Context: a drive stands upright in each hip of a walking robot and needs a cover in front, over the top and at the sides.

Datum: the hip's roll axis, which runs fore and aft; x across, y to the rear, z up.

1. Drive: 100 mm across, from z = −35 to 38, centred on x = y = 0.
2. Its bracket moves with it: flanks at x = ±53.5, back wall up to y = 61, M3 threads in both flanks at y = 55, z = −22.
3. Below, a fork turns from z = −44 down.
4. Above, the torso's floor lies at z = 66. The hip, cover included, rolls up to 38° beneath it.
5. The drive's plug, 15 × 5.2 mm, comes out sideways at z = 33, on either flank.
6. The cover goes on from the front.
7. 200 a year, one shape for both hips; painted.

The torso's floor sets the top. A square box over the drive would strike it when the hip rolls, so above z = 39 the cover draws in from 54 mm half width to 33 at its closed top, z = 53. Its corners then stay below 66 mm at 38° of roll.

Lower down it is 114 mm wide with a 2 mm wall, which leaves about 5 mm round the drive. It ends at z = −42, 2 mm above the fork, and is open below and behind, so it slides on from the front. Two M3 screws in each flank hold it, at z = −22 and 22, each on a boss that reaches in to the bracket. The lower pair alone is not enough: both screws lie on one line, 112 mm behind the front edge, and only their friction would keep the cover from tipping about it. A tip of 1° brings that edge down the 2 mm to the fork. With the upper pair 44 mm above, the 0.2 mm of play round each screw lets the edge drop by only 0.2 × 112 / 22 = 1.0 mm, even if friction fails. The upper pair needs a thread to match in each end of the bracket's back wall, M3, 7 mm deep, at y = 55, z = 22; this is asked of the bracket's designer.

Both flanks have a 20 × 12 mm opening for the plug, so one symmetric part fits either hip. Printing in PA12 powder suits the curved form at this number. The front bears a raised ring, and each front corner three shallow ribs, 1.2 mm proud.

The model, in FreeCAD:

```python
"""Hip cover."""

import math
import FreeCAD as App
import Part
from FreeCAD import Vector

X, Y = Vector(1, 0, 0), Vector(0, 1, 0)
COVER_WALL = 2


class Drive:
    """One size of joint drive. Its axis is z, its mounting face z = 0, and its output looks up."""

    def __init__(self, gear, motor, wide):
        self.gear = gear  # length of the reducer's output stage
        self.motor = motor  # length of the stator over its windings
        self.wide = wide  # width of the crossed roller bearing

    @property
    def gear_z(self):
        return ROLLER_Z - self.wide

    @property
    def stator_z(self):
        return self.gear_z - self.gear - 1

    @property
    def shield_z(self):
        return self.stator_z - self.motor - 1

    @property
    def board_z(self):
        return self.shield_z - SHIELD - PAD_GAP

    @property
    def socket_z(self):
        return self.board_z - BOARD - SOCKET_HIGH / 2


ROLLER_Z = -1
SHIELD = 5
BOARD = 1.6
PAD_GAP = 0.8
SOCKET_HIGH = 5.2
DRIVE_D = Drive(gear=18, motor=24, wide=13)
HIP_YAW_FACE = Vector(0, 0, -35)
BRACKET_BACK = (51, 61)
BRACKET_HALF = 53.5
HIP_COVER_SCREWS = [(55, -22), (55, 22)]  # the upper one keeps the cover from tipping about the lower
HIP_COVER = [(-42, -56.5, 56.5, -57, 140, (6, 2.2), 0), (0, -57, 57, -58, 140, (6, 2.2), 0), (27, -56.5, 56.5, -57, 140, (6, 2.2), 0),
             (39, -54, 54, -55, 140, (6, 2.2), 0), (46, -46, 46, -49, 140, (6, 2.2), 0), (53, -33, 33, -38, 140, (6, 2.2), 0)]
HIP_RING = (15, 9)  # radii
HIP_RIBS, HIP_RIB = (33, 40, 47), (3.5, -26, 22)  # down each front corner; their width and their ends


def spline(points, start, end):
    """The cubic through points at the parameters 0, 1, 2 and so on, with the derivatives start and end."""
    last = len(points) - 1
    slopes = [start] + [Vector()] * (last - 1) + [end]
    for _ in range(40):
        for i in range(1, last):
            slopes[i] = ((points[i + 1] - points[i - 1]) * 3 - slopes[i - 1] - slopes[i + 1]) * 0.25
    poles = [points[0], points[0] + start * (1 / 3)]
    poles += [points[i] * 2 - points[i + 1] + (slopes[i] * 2 + slopes[i + 1]) * (1 / 3) for i in range(1, last)]
    poles += [points[-1] - end * (1 / 3), points[-1]]
    curve = Part.BSplineCurve()
    curve.buildFromPolesMultsKnots(poles, [4] + [1] * (last - 1) + [4], [float(i) for i in range(last + 1)], False, 3)
    return curve.toShape()


def section(z, x0, x1, y0, y1, back, front, mid):
    """The outline at height z, widest at y = mid. back, front: 2 is an ellipse, 3 full, 6 nearly square."""
    x, half, edges = (x0 + x1) / 2, (x1 - x0) / 2, []
    for deep, power in ((y1 - mid, back), (y0 - mid, front)):
        turns = [k * math.pi / 400 for k in range(401)]
        rise = [math.sin(t) ** (2 / power) if 0 < k < 400 else 0 for k, t in enumerate(turns)]
        fine = [(x + half * math.copysign(abs(math.cos(t)) ** (2 / power), math.cos(t)), mid + deep * r) for t, r in zip(turns, rise)]
        run = [0]
        for a, b in zip(fine, fine[1:]):
            run.append(run[-1] + math.dist(a, b))
        points = [Vector(*fine[0], z)]
        for k in range(1, 12):
            s = run[-1] * k / 12
            i = sum(r <= s for r in run) - 1
            t = (s - run[i]) / (run[i + 1] - run[i])
            points.append(Vector(*[a + (b - a) * t for a, b in zip(fine[i], fine[i + 1])], z))
        points.append(Vector(*fine[-1], z))
        way = Y * math.copysign(run[-1] / 12, deep)
        edges.append(spline(points, way, way * -1))
    return Part.Wire(edges)


def even(rows):
    """Rows at even steps, on curves that pass through the given ones and never overshoot them."""
    steps = [math.hypot(b[0] - a[0], max(abs(v - u) for u, v in zip(a[1:5], b[1:5]))) for a, b in zip(rows, rows[1:])]
    rates = [[(v - u) / h for u, v in zip(a, b)] for a, b, h in zip(rows, rows[1:], steps)]
    slopes = [rates[0], *([2 * p * q / (p + q) if p * q > 0 else 0 for p, q in zip(a, b)] for a, b in zip(rates, rates[1:])), rates[-1]]
    out, count = [], max(18, round(sum(steps) / 19))
    for i in range(count):
        s, k = i * sum(steps) / (count - 1), 0
        while k < len(steps) - 1 and s > steps[k]:
            s, k = s - steps[k], k + 1
        t, h = s / steps[k], steps[k]
        out.append([(1 + 2 * t) * (1 - t) ** 2 * a + t * (1 - t) ** 2 * h * p + t * t * (3 - 2 * t) * b + t * t * (t - 1) * h * q
                    for a, b, p, q in zip(rows[k], rows[k + 1], slopes[k], slopes[k + 1])])
    return out


def body(rows, wall=0, ends=(0, 0)):
    """A smooth solid through rows (z, x0, x1, y0, y1, fullness, widest y), or the one that lies a wall further in.
    ends: how far its first and last row are drawn in; a room that is open at an end runs 1 past it."""
    full = []
    for k, row in enumerate(rows):
        a, b = rows[max(k - 1, 0)], rows[min(k + 1, len(rows) - 1)]
        shift = ends[0] if k == 0 else -ends[1] if k == len(rows) - 1 else 0
        slopes = [(b[i] - a[i]) / (b[0] - a[0]) for i in range(5)]
        sizes = [row[i] + shift * slopes[i] + wall * math.hypot(1, slopes[i]) * (1 if i % 2 else -1) for i in range(1, 5)]
        full.append((row[0] + shift, *sizes, *row[5], row[6]))
    return Part.makeLoft([section(*row) for row in even(full)], True, False, False, 8)


def rib(x, wide, low, high):
    """An upright bar with round ends, from y = -100 to y = 0."""
    r, y = wide / 2, -100
    edges = [Part.Arc(Vector(x - r, y, low), Vector(x, y, low - r), Vector(x + r, y, low)).toShape(),
             Part.LineSegment(Vector(x + r, y, low), Vector(x + r, y, high)).toShape(),
             Part.Arc(Vector(x + r, y, high), Vector(x, y, high + r), Vector(x - r, y, high)).toShape(),
             Part.LineSegment(Vector(x - r, y, high), Vector(x - r, y, low)).toShape()]
    return Part.Face(Part.Wire(edges)).extrude(Vector(0, 100, 0))


def screw_well(at, out, d=3.4, head=6.6, grip=3, reach=60):
    """In a cover: the head's seat lies at the given point, at the foot of a well."""
    well = Part.makeCylinder(head / 2, reach, at, out)
    return well.fuse(Part.makeCylinder(d / 2, grip + 0.5 + 1, at + out, out * -1))


def make_hip_cover():
    front, (outer, inner), socket = HIP_COVER[1][3], HIP_RING, HIP_YAW_FACE.z - DRIVE_D.socket_z
    cover = body(HIP_COVER)
    proud = body(HIP_COVER, -1.2)
    for x in (s * x for x in HIP_RIBS for s in (1, -1)):
        cover = cover.fuse(proud.common(rib(x, *HIP_RIB)))
    cover = cover.cut(body(HIP_COVER, COVER_WALL, (-1, COVER_WALL)))
    cover = cover.common(Part.makeBox(200, 100 + BRACKET_BACK[1] - 0.5, 1000, Vector(-100, -100, -500)))

    profile = [(0, -3), (outer, -3), (outer, 2), (outer - 1, 3), (inner + 1, 3), (inner, 2), (inner, -1), (0, -1), (0, -3)]
    ring = Part.Face(Part.makePolygon([Vector(r, front - h, 0) for r, h in profile]))
    cover = cover.fuse(ring.revolve(Vector(0, front, 0), Vector(0, -1, 0), 360))

    plug = Part.makeBox(120, 20, 12, Vector(-60, -10, socket - 5))
    plug = plug.makeFillet(3, [e for e in plug.Edges if e.Length > 100])
    cover = cover.cut(plug)  # for the yaw drive's plug

    for s in (1, -1):
        for y, z in HIP_COVER_SCREWS:
            cover = cover.fuse(Part.makeCylinder(9.6 / 2, 4.4, Vector(s * BRACKET_HALF, y, z), X * s))
        for y, z in HIP_COVER_SCREWS:
            cover = cover.cut(screw_well(Vector(s * (BRACKET_HALF + 3), y, z), X * s, head=6.2))
    return cover.removeSplitter()


result = make_hip_cover()
Part.show(result)
```
